Four spring struts carry a model buggy, and each needs a top end that hangs it from the chassis.

- Chassis side: a fixed 3 mm steel pin. The strut swings on it as the wheel moves. Between shoulder and pin head there is 8.5 mm.
- Strut side: a tube with a 7.5 mm bore, its end face 5 mm below the pin's centre. A 2 mm cross pin, fixed in the tube's wall, passes through 7.2 mm below the pin's centre.
- Load: a 30 N knock at a rear wheel acts at 80 mm from the axle's pivot and the strut at 36 mm, so the strut pushes up with 66 N. It pulls only with the weight of a hanging wheel or axle.
- The strut must come apart for a new spring.
- One car is built.

Nearly all the load is a push, so I send it through a shoulder and leave the cross pin to hold the cap in. An 8 mm square neck runs down from the eye and lands on the tube's end face. Below it a 7.2 mm plug, 5.5 mm long, enters the bore with 0.3 mm of play. Its 2.05 mm cross hole lets the pin slide through, so the pin can be driven out to change the spring. A powder print holds neither that 0.05 mm of slip nor the hole's height to match the tube's. The program draws the finished hole; for the print, this hole and the tube's must shrink to 1.5 mm, to leave the reamer something to cut. Then I hold the cap down on its tube, drill through both at 1.8 mm, ream them at 1.95 mm, which grips the pin in the tube, and open the cap's hole alone to 2.05 mm.

The eye is 9 mm round and 8 mm wide, which leaves 0.5 mm in the bracket. Its bore is reamed to 3.2 mm so that it swings freely on the steel. The bearing pressure is 66 / (3 x 8) = 2.8 MPa, low enough for nylon to run without a bush.

All four are PA12 powder prints.

The part in build123d (millimetres):

```python
"""Strut cap."""

import math
from collections import namedtuple
from build123d import *

CUT = Mode.SUBTRACT
RISING = (Align.CENTER, Align.CENTER, Align.MIN)
PLAY = 0.3  # between printed faces that move
LEAD_IN = 0.4
PIN_PLAY = 0.2  # of a steel pin that turns in nylon
SLIP = 0.05  # of a steel pin that is pushed in by hand


def facing(point, way, across=None):
    """A place whose z axis points along way."""
    return Location(Plane(origin=point, x_dir=across, z_dir=way))


CROSS_PIN_D = 2
Pin = namedtuple("Pin", "d head grip groove clip clip_t")  # grip runs from the head to an E-clip, DIN 6799
STRUT_PIN = Pin(3, (7, 2), 17.4, 2.3, 6, 0.6)
STRUT_EYE_D = 9
STRUT_EYE_W = 8
STRUT_BORE = 7.5
STRUT_TUBE_TOP = 5
STRUT_FLANGE_T = 4.4
STRUT_PLUG_L = 5.5


def block(xs, ys, zs, mode=Mode.ADD):
    with Locations((min(xs), min(ys), min(zs))):
        Box(*(abs(b - a) for a, b in (xs, ys, zs)), align=Align.MIN, mode=mode)


def rod(start, end, d, mode=Mode.ADD):
    with Locations(facing(start, Vector(end) - Vector(start))):
        Cylinder(d / 2, math.dist(start, end), align=RISING, mode=mode)


def barrel(centre, xs, d, mode=Mode.ADD):
    """A cylinder across the car, at centre (y, z)."""
    rod((xs[0], *centre), (xs[1], *centre), d, mode)


def seat(mouth, end, d):
    """A bore with a lead-in at its mouth."""
    with Locations(facing(mouth, Vector(mouth) - Vector(end))):
        CounterSinkHole(d / 2, d / 2 + LEAD_IN, math.dist(mouth, end), 90)


def turned(profile, mode=Mode.ADD):
    """A polygon of (radius, z), revolved about z."""
    with BuildSketch(Plane.XZ) as sketch:
        Polygon(*profile, align=None)
    revolve(sketch.sketch, Axis.Z, mode=mode)


CAP_PIN_Z = -STRUT_TUBE_TOP - STRUT_FLANGE_T / 2


def strut_eye(z, neck_end):
    barrel((0, z), (-STRUT_EYE_W / 2, STRUT_EYE_W / 2), STRUT_EYE_D)
    block((-STRUT_EYE_W / 2, STRUT_EYE_W / 2), (-4, 4), (z, neck_end))
    seat((STRUT_EYE_W / 2, 0, z), (-STRUT_EYE_W / 2, 0, z), STRUT_PIN.d + PIN_PLAY)


top, r = -STRUT_TUBE_TOP, (STRUT_BORE - PLAY) / 2
with BuildPart() as cap:
    turned([(0, top), (r, top), (r, top - STRUT_PLUG_L + LEAD_IN), (r - LEAD_IN, top - STRUT_PLUG_L), (0, top - STRUT_PLUG_L)])
    strut_eye(0, top)
    rod((0, -r, CAP_PIN_Z), (0, r, CAP_PIN_Z), CROSS_PIN_D + SLIP, CUT)

result = cap.part
```
